One side of a 68 kg spraying drone stands on this leg, which links two sockets under the frame to two rubber feet; 2,000 are needed a year. From the ground under the aircraft's middle, the 28.1 mm sockets' axes start 160 mm out, 188 forward and 382 up, and 169 out, 207 back and 349 up; both run down 14° outward and 30° away from the middle, with floors 12 mm along and M4 cross bolts at 25 and 52 mm in front and 30 mm behind. The feet, 80 mm long, centre 250 mm out, 220 mm fore and aft and 23 mm up, and brace clamps grip the leg 182 mm up. A 2 g landing puts 334 N on each foot, on rough, wet ground.

A single bent tube links all four places without a joint near the ground. It is 6061-T6, 28 mm to fit the sockets, with a 2.5 mm wall, and anodised. It must be bent in the softer T4 temper, over a mandrel, and only then aged to T6: a 62 mm radius stretches the tube's outside by 14/62, or 23%, and T6 breaks at some 10 to 12%.

The worst bending is at the knees, about 105 mm beyond the foot's middle fore and aft and 27 mm inboard: 334 N gives some 36 N·m, or 31 MPa on 1,170 mm³.

All eight bends have the same 62 mm radius, so one bending die does them. They leave 77 mm of straight tube at each foot. Between the feet the tube rises until its underside is 82 mm up, so a clod or ridge there doesn't lift a foot. The ends are cross-drilled 4.2 mm for the socket bolts.

The part in CadQuery (millimetres):

```python
"""Leg left, as seen from ahead of the aircraft; it stands on the aircraft's own right. The origin is midway between the feet, on their axis: 250 mm out and 23 mm up.
x runs to the rear, y up in the leg's plane, which leans 14 degrees inward, and z square to that plane, inboard."""

import math
import cadquery as cq

FRONT_ARM_Z, REAR_ARM_Z = 458, 390
BLOCK_H, BLOCK_LOW = 82, -76
LEG_D, LEG_WALL = 28, 2.5
LEG_R = 62  # as tight as the alloy bends, in T4
TRACK, SPLAY, LEG_RAKE = 500, 14, 30
FOOT_D = 46
MOUNT_Y = 207  # where a leg passes the height of the rear mounts
MOUNT_Z = (FRONT_ARM_Z + BLOCK_LOW, REAR_ARM_Z - BLOCK_H / 2)  # front, rear
KNEE_Z = 142
SKID = [(71, 73), (158, 0), (314, 0)]  # its rear half: y, height over the feet's axis
MOUNT_FLOOR = 12
MOUNT_BOLTS = ((25, 52), (30,))


def sin(degrees):
    return math.sin(math.radians(degrees))


def cos(degrees):
    return math.cos(math.radians(degrees))


def tan(degrees):
    return math.tan(math.radians(degrees))


def both_sides(half):
    """The whole outline, or pattern, of which half lies at +x."""
    return [*half, *((-x, y) for x, y in reversed(half) if x)]


def bore(body, d, start, end):
    """A round hole between two points."""
    axis = end - start
    return body.cut(cq.Workplane(cq.Plane(start, normal=axis)).circle(d / 2).extrude(axis.Length))


LEG_WAY = cq.Vector(tan(SPLAY), -tan(LEG_RAKE), -1).normalized()  # down the front right leg
LEG_TILT = math.degrees(LEG_WAY.getAngle(cq.Vector(0, 0, -1)))


def leg_x(z):
    return TRACK / 2 - (z - FOOT_D / 2) * tan(SPLAY)


def leg_y(z):
    return MOUNT_Y + (MOUNT_Z[1] - z) * tan(LEG_RAKE)


def leg_point(rear, z):
    """On the upper straight of the right leg."""
    return cq.Vector(leg_x(z), leg_y(z) * (1 if rear else -1), z)


def mount_place(side, rear):
    top, way = leg_point(rear, MOUNT_Z[rear]), cq.Vector(side * LEG_WAY.x, LEG_WAY.y * (-1 if rear else 1), 0)
    return cq.Plane((side * top.x, top.y, top.z), xDir=way, normal=(0, 0, 1))


def down_mount(s, across=0):
    return cq.Vector(s * sin(LEG_TILT), across, -s * cos(LEG_TILT))


def leg_place(side):
    return cq.Plane((side * TRACK / 2, 0, FOOT_D / 2), xDir=(0, 1, 0), normal=(cos(SPLAY), 0, side * sin(SPLAY)))


def leg_corners():
    ends = [[leg_point(rear, MOUNT_Z[rear] - MOUNT_FLOOR * cos(LEG_TILT)), leg_point(rear, KNEE_Z)] for rear in (0, 1)]
    front, rear = ([(p.y, (p.z - FOOT_D / 2) / cos(SPLAY)) for p in end] for end in ends)
    return [*front, *((y, z / cos(SPLAY)) for y, z in sorted(both_sides(SKID))), *rear[::-1]]


def leg_holes(side):
    """Across the tube's ends, for the mounts' bolts: from and to."""
    return [[leg_place(side).toLocalCoords(mount_place(side, rear).toWorldCoords(down_mount(s, across))) for across in (-LEG_D / 2 - 1, LEG_D / 2 + 1)] for rear in (0, 1) for s in MOUNT_BOLTS[rear]]


side = -1

corners = [cq.Vector(x, y, 0) for x, y in leg_corners()]
path = cq.Wire.makePolygon(corners).fillet(LEG_R)
loop = (
    cq.Workplane(cq.Plane(corners[0], normal=corners[1] - corners[0]))
    .circle(LEG_D / 2)
    .circle(LEG_D / 2 - LEG_WALL)
    .sweep(path, transition="transformed")
)
for start, end in leg_holes(side):
    loop = bore(loop, 4.2, start, end)

result = loop
```
